At the back of a servo motor, one piece carries the rear bearing and encloses the sensors. Measured backward from the housing's rear face, it meets a 115 mm square housing with a 103 mm bore and M5 tie rods at 66 mm radius on the diagonals; a 40 x 12 mm bearing from -12.5 to -0.5, free to slide against a spring washer 1.5 mm high; a sensor carrier at 7, with a 59.94 mm pilot and three M3 screws at 36 mm radius (30, 150, 270 degrees); and an encoder flange at 64, with a 105.94 mm spigot 3.3 mm deep and M4 screws in line with the tie rods. A 76 x 53.5 mm plate on top, 56 mm above the axis, ends at 63.5, with connectors at x 14, station 28 and x -14, station 49; motor leads rise to them from the front, an earth lug needs a bare M4 seat, a straight key must reach the set screws of the sensor hub (station 39) and the encoder coupling (station 47.5) from above before the plate goes on, the bearing brings 130 N, splash must stay out, and the yearly need is 3000.

Bearing, carrier and encoder must share one axis, while the leads need open space above it. Gravity die-cast A356 gives the deep box; the seats are then turned from both sides.

The bearing hub reaches forward into the motor. Its 40 mm bore runs 1.5 mm past the bearing, which is the spring washer's room.

The rear room is 104 mm wide. Its lower half is round, so the 106 mm encoder register runs unbroken through about 200 degrees; the upper corners stay open for the leads, which enter through an arc-shaped window in the web.

On top, a milled seat has a pocket 1 mm deep for a gasket. Two lead holes and two 8 mm key holes open inside it, so one gasket shuts them all. Two ribs under the roof keep all four plate-screw threads blind. The tie-rod threads are drilled 16 mm deep.

CAD program (CadQuery, mm):

```python
"""Rear shield.

z runs backward from the housing's rear face and y is up. Names in _AT count from the motor's front flange face, 201 mm further forward.
"""

from math import cos, radians, sin, tan
import cadquery as cq

BODY, BODY_R = 115, 21
REAR_AT = 201
TIE_R = 66
TIE_D = 5
SHIELD_STOCK = 1.1
CHAMFER = 0.5
PILOT_PLAY = 0.06
FOAM_SET = 1
REAR_REGISTER = 103
SPIGOT_L = 6.5
GROOVE_Z = 2
GROOVE_W = 2
GROOVE_DEPTH = 1.2
REAR_BEARING = (17, 40, 12)
TACHO_SEAT_AT = 212
REAR_L, REAR_DRAFT, CORE_DRAFT = 64, 0.7, 1.3
REAR_ROOM, REAR_ROOM_R, WEB_T = 104, 35, 4.5
REAR_HUB_D, REAR_HUB_Z, REAR_SEAT_Z, REAR_HOLE_D = 49, -13, 1, 30
CARRIER_PAD_D, CARRIER_PAD_Z = 68, 7
LEAD_SLOT_R, LEAD_SLOT_W, LEAD_SLOT_ARC = 41, 11, 56
EARTH_X, EARTH_Y, EARTH_Z, EARTH_SEAT_D = 45, 20, 45, 10
TAIL_REGISTER, TAIL_REGISTER_L = 106, 3.5  # centres the encoder flange on the rear bearing
TAPPED_DEPTH = {3: 7.5, 4: 13, 5: 16}  # drilled depth of blind threads
PLATE_W = 76
PLATE_L = 54
PLATE_R = 5
PLATE_AT = REAR_AT + REAR_L - PLATE_L / 2
PLATE_SEAT = 56
PLATE_SCREWS = [(x, y) for y in (17, -20) for x in (30.5, -30.5)]  # across, toward the shaft
CONNECTORS = [(14, 9), (-14, -12)]  # power, signal
POCKET_W, POCKET_L, POCKET_Y, POCKET_R = 55, 47, -1.5, 5.5  # for the gasket
LEAD_HOLE, KEY_HOLE, KEY_HOLE_X, ROOF_DEPTH, PLATE_RIB_Y = 20, 8, 19.5, 7, 50
HUB_SCREW_Z = 28
CARRIER_PILOT_D = 60
CARRIER_FOOT_D = 80
CARRIER_SCREW_R = 36
CARRIER_ANGLES = (30, 150, 270)
COUPLING_AT = 245
COUPLING_SCREW_Z = 3.5


def polar(r, angle):
    return r * cos(radians(angle)), r * sin(radians(angle))


def ring_of(r, count, start=0):
    return [polar(r, start + k * 360 / count) for k in range(count)]


def lean(depth, angle):
    return depth * tan(radians(angle))


TIES = ring_of(TIE_R, 4, 45)
CARRIER_SCREWS = [polar(CARRIER_SCREW_R, angle) for angle in CARRIER_ANGLES]


def level(z):
    return cq.Workplane("XY", origin=(0, 0, z))


def top_plane(y, z, x=0):
    """A level face on top of the motor; its y points toward the shaft end."""
    return cq.Plane(origin=(x, y, z), xDir=(1, 0, 0), normal=(0, 1, 0))


def turned(profile):
    return cq.Workplane("XZ").polyline([(d / 2, z) for d, z in profile]).close().revolve(360, (0, 0, 0), (0, 1, 0))


def bore(profile):
    return turned([(0, profile[0][1]), *profile, (0, profile[-1][1])])


def posts(points, d, z0, z1, draft=0, plane="XY"):
    """Round bosses from z0 to z1, d across at z1."""
    return (
        cq.Workplane(plane)
        .workplane(offset=z0)
        .pushPoints(points)
        .circle(d / 2 + lean(abs(z1 - z0), draft))
        .extrude(z1 - z0, taper=draft)
    )


def spigot_profile(register, z, way):
    """A shield's spigot with its O-ring groove, from the tip to the shoulder at z."""
    d, root = register - PILOT_PLAY, register - 2 * GROOVE_DEPTH
    steps = [(d - 1, SPIGOT_L), (d, SPIGOT_L - 1), (d, GROOVE_Z + GROOVE_W), (root, GROOVE_Z + GROOVE_W), (root, GROOVE_Z), (d, GROOVE_Z), (d, 0)]
    return [(dia, z + way * along) for dia, along in steps]


REAR_BORE = [(REAR_BEARING[1] + 1, REAR_HUB_Z), (REAR_BEARING[1], REAR_HUB_Z + CHAMFER), (REAR_BEARING[1], REAR_SEAT_Z)]
CARRIER_SEAT = [(CARRIER_PILOT_D + 0.6, CARRIER_PAD_Z), (CARRIER_PILOT_D, CARRIER_PAD_Z - 0.3), (CARRIER_PILOT_D, CARRIER_PAD_Z - 2)]
TAIL_BORE = [(TAIL_REGISTER + 0.6, REAR_L), (TAIL_REGISTER, REAR_L - 0.3), (TAIL_REGISTER, REAR_L - TAIL_REGISTER_L)]
KEY_HOLES = [(KEY_HOLE_X, PLATE_AT - COUPLING_AT - COUPLING_SCREW_Z), (CONNECTORS[0][0], PLATE_AT - TACHO_SEAT_AT - HUB_SCREW_Z)]


def lead_slot(z, width):
    """Outline of the curved lead slot at height z."""
    start, end = 90 - LEAD_SLOT_ARC / 2, 90 + LEAD_SLOT_ARC / 2
    r = width / 2
    inner, outer = LEAD_SLOT_R - r, LEAD_SLOT_R + r

    def cap(angle, way):
        (x, y), (dx, dy) = polar(LEAD_SLOT_R, angle), polar(r, angle + way * 90)
        return x + dx, y + dy

    return (
        level(z)
        .moveTo(*polar(outer, start))
        .threePointArc(polar(outer, 90), polar(outer, end))
        .threePointArc(cap(end, 1), polar(inner, end))
        .threePointArc(polar(inner, 90), polar(inner, start))
        .threePointArc(cap(start, -1), polar(outer, start))
        .wire()
        .val()
    )


def rear_shield_casting():
    mouth = REAR_L + SHIELD_STOCK
    half = REAR_ROOM / 2
    # its lower half is round and carries the register; the upper corners take the leads
    room = (
        level(mouth)
        .moveTo(-half, 0)
        .threePointArc((0, -half), (half, 0))
        .lineTo(half, half - REAR_ROOM_R)
        .tangentArcPoint((half - REAR_ROOM_R, half), relative=False)
        .lineTo(REAR_ROOM_R - half, half)
        .tangentArcPoint((-half, half - REAR_ROOM_R), relative=False)
        .close()
        .extrude(-(mouth - WEB_T), taper=CORE_DRAFT)
        .faces("<Z")
        .edges()
        .fillet(1.5)
    )
    casting = (
        level(-SHIELD_STOCK)
        .placeSketch(cq.Sketch().rect(BODY, BODY).vertices().fillet(BODY_R))
        .extrude(REAR_L + 2 * SHIELD_STOCK, taper=REAR_DRAFT)
        .cut(room)
    )
    # spigot and bearing hub
    ring, tip = REAR_REGISTER - 7, -SPIGOT_L - SHIELD_STOCK
    casting = casting.union(
        turned([(ring - 1, -SHIELD_STOCK), (ring, tip), (REAR_REGISTER + 2 * SHIELD_STOCK, tip), (REAR_REGISTER + 2 * SHIELD_STOCK + 0.6, -SHIELD_STOCK)])
    ).union(posts([(0, 0)], REAR_HUB_D, -SHIELD_STOCK, REAR_HUB_Z - SHIELD_STOCK, 3))
    # pad and bosses for the tacho carrier, rib for the earth screw
    casting = (
        casting.union(level(WEB_T).circle(CARRIER_PAD_D / 2).extrude(CARRIER_PAD_Z + SHIELD_STOCK - WEB_T, taper=5))
        .union(posts(CARRIER_SCREWS, 9, WEB_T, CARRIER_PAD_Z + SHIELD_STOCK, 5))
        .union(
            level(WEB_T - 1)
            .center(EARTH_X + 2, EARTH_Y)
            .slot2D(4 + EARTH_SEAT_D + 1, EARTH_SEAT_D + 1)
            .extrude(EARTH_Z + SHIELD_STOCK - WEB_T + 1, taper=CORE_DRAFT)
        )
    )
    # ribs that keep the threads of the plate screws blind
    casting = casting.union(posts([(x, PLATE_RIB_Y) for x, _ in PLATE_SCREWS[:2]], 7.5, WEB_T - 1, REAR_L - 3, CORE_DRAFT))
    seat = REAR_BEARING[1] - 2 * SHIELD_STOCK
    casting = casting.cut(
        bore([(seat, REAR_HUB_Z - SHIELD_STOCK), (seat - 2 * lean(REAR_SEAT_Z - REAR_HUB_Z, 2.5), REAR_SEAT_Z - SHIELD_STOCK), (REAR_HOLE_D, REAR_SEAT_Z - SHIELD_STOCK),
              (REAR_HOLE_D + 0.8, WEB_T), (CARRIER_PILOT_D - 2 * SHIELD_STOCK - 0.6, WEB_T), (CARRIER_PILOT_D - 2 * SHIELD_STOCK, CARRIER_PAD_Z + SHIELD_STOCK)])
    )
    # window for the winding and brake leads
    width = LEAD_SLOT_W + 1
    window = cq.Solid.makeLoft(
        [lead_slot(-SHIELD_STOCK, width - 2 * lean(WEB_T + SHIELD_STOCK, 5)), lead_slot(WEB_T, width)],
        True,
    )
    return casting.cut(cq.Workplane(obj=window))


seat = top_plane(PLATE_SEAT, PLATE_AT - REAR_AT)
shield = (
    rear_shield_casting()
    .cut(turned([(0, REAR_HUB_Z), (REAR_HUB_D + 10, REAR_HUB_Z), (REAR_HUB_D + 10, -SPIGOT_L), *spigot_profile(REAR_REGISTER, 0, -1),
                 (2 * BODY, 0), (2 * BODY, REAR_HUB_Z - 2), (0, REAR_HUB_Z - 2)]))
    .cut(bore(REAR_BORE))
    .cut(bore([(CARRIER_FOOT_D + 4, CARRIER_PAD_Z + 2), (CARRIER_FOOT_D + 4, CARRIER_PAD_Z), *CARRIER_SEAT]))
    .cut(bore([(2 * BODY, REAR_L + 2), (2 * BODY, REAR_L), *TAIL_BORE]))
    .cut(posts(TIES, TIE_D, 0, TAPPED_DEPTH[TIE_D]))
    .cut(posts(TIES, 4, REAR_L, REAR_L - TAPPED_DEPTH[4]))
    .cut(posts([(EARTH_X, EARTH_Y)], EARTH_SEAT_D, EARTH_Z, REAR_L))  # bare seat for the earth lug
    .cut(posts([(EARTH_X, EARTH_Y)], 4, EARTH_Z, EARTH_Z - TAPPED_DEPTH[4]))
    .cut(posts(CARRIER_SCREWS, 3, -SHIELD_STOCK, CARRIER_PAD_Z))
)
# seat of the connector plate
shield = shield.cut(
    cq.Workplane(seat)
    .center(0, -PLATE_R)
    .rect(PLATE_W + 1, PLATE_L + 2 * PLATE_R + 1)
    .extrude(3)
    .edges("|Y")
    .fillet(PLATE_R + 0.5)
)
# gasket pocket; every screw of the plate lies outside the sealed holes
shield = shield.cut(
    cq.Workplane(seat)
    .center(0, POCKET_Y)
    .rect(POCKET_W, POCKET_L)
    .extrude(-FOAM_SET)
    .edges("|Y")
    .fillet(POCKET_R)
)
shield = (
    shield.cut(posts(CONNECTORS, LEAD_HOLE, 0, -ROOF_DEPTH, plane=seat))
    .cut(posts(KEY_HOLES, KEY_HOLE, 0, -ROOF_DEPTH, plane=seat))
    .cut(posts(PLATE_SCREWS, 3, 0, -TAPPED_DEPTH[3], plane=seat))
)

result = shield
```
